At the outer end of a hoist's drum, a fixed support holds a ball screw that must not turn. Origin is the screw's axis. Its 20 mm journal passes through with a 6 mm wide key, 12 mm long, toward +x, reaching 12.5 mm from the axis, and an M16 nut clamps it. Four tie bars with 12 mm spigots and M10 nuts stand at x and y of ±60.1 mm. An electrics tray needs M5 threads at 60 mm on both axes, each way. A switch strip lies on a flat at y = 80 mm, with M5 screws at x = ±20 mm, 7.5 mm from the drum-side face. Radial load is 1.5 kN, thrust about 1 kN; 300 a year.

All interfaces but the switch strip's lie in one plane, so a flat plate serves. The switch strip sets one edge at 80 mm, and I make the plate 160 mm square about the axis, with 20 mm corners. That leaves 14 mm of metal beyond the tie bars' holes toward each edge.

The thickness is 15 mm. It puts the strip's M5 threads in the middle of the edge and takes the whole 12 mm key. The keyway runs right through, up to 12.8 mm from the axis, so it can be broached.

The outline is laser cut from 6061-T6. Journal bore, spigot holes and tray threads are then machined in one set-up, because the bore's place among the tie bars aligns the screw with the drum. The edge threads follow, 10 mm of full thread deep. Anodising protects the plate.

The part in OpenSCAD (millimetres):

```openscad
// Bearing plate.

$fn = 96;
eps = 0.01;

PITCH = 0.8;      // M5
TAP_DRILL = 4.2;  // M5
LEAD_IN = 0.5;
PLATE_T = 15;
PLATE_SQUARE = 160;
PLATE_RADIUS = 20;
KEY_W = 6;
KEY_TOP = 12.8;
TIE_R = 85;
TIE_SPIGOT = 12;
LIMIT_SCREWS = [-20, 20];
LIMIT_SIZE = 5;
LIMIT_THREAD = 10;
POST_R = 60;
POST_HOLE = 5;
PLATE_BORE = 20.03;

module ring_of(radius, count, start = 0) {
    for (k = [0 : count - 1])
        rotate([0, 0, start + 360 * k / count])
            translate([radius, 0, 0])
                children();
}

module hole(d) {
    translate([0, 0, -eps])
        cylinder(d = d, h = PLATE_T + 2 * eps);
}

// Chamfers the hole of diameter d that starts at z = 0.
module mouth(d, size = LEAD_IN) {
    translate([0, 0, -eps])
        cylinder(d1 = d + 2 * (size + eps), d2 = d, h = size + eps);
}

// Blind tapped hole down from z = 0.
module tapped(size, thread) {
    // How deep the tap and the drill go for so much full thread.
    tap = thread + 1.5 * PITCH;
    drill = thread + 3.5 * PITCH;
    translate([0, 0, -tap])
        cylinder(d = size, h = tap + eps);
    translate([0, 0, -drill])
        cylinder(d = TAP_DRILL, h = drill + eps);
}

module plate_outline() {
    offset(r = PLATE_RADIUS)
        square(PLATE_SQUARE - 2 * PLATE_RADIUS, center = true);
}

module end_plate() {
    difference() {
        linear_extrude(height = PLATE_T)
            plate_outline();

        hole(PLATE_BORE);
        mouth(PLATE_BORE);
        translate([0, -KEY_W / 2, -eps])
            cube([KEY_TOP, KEY_W, PLATE_T + 2 * eps]);

        ring_of(TIE_R, 4, 45) {
            hole(TIE_SPIGOT);
            mouth(TIE_SPIGOT);
        }

        ring_of(POST_R, 4)
            hole(POST_HOLE);

        for (x = LIMIT_SCREWS)
            translate([x, PLATE_SQUARE / 2, PLATE_T / 2])
                rotate([-90, 0, 0])
                    tapped(LIMIT_SIZE, LIMIT_THREAD);
    }
}

end_plate();
```
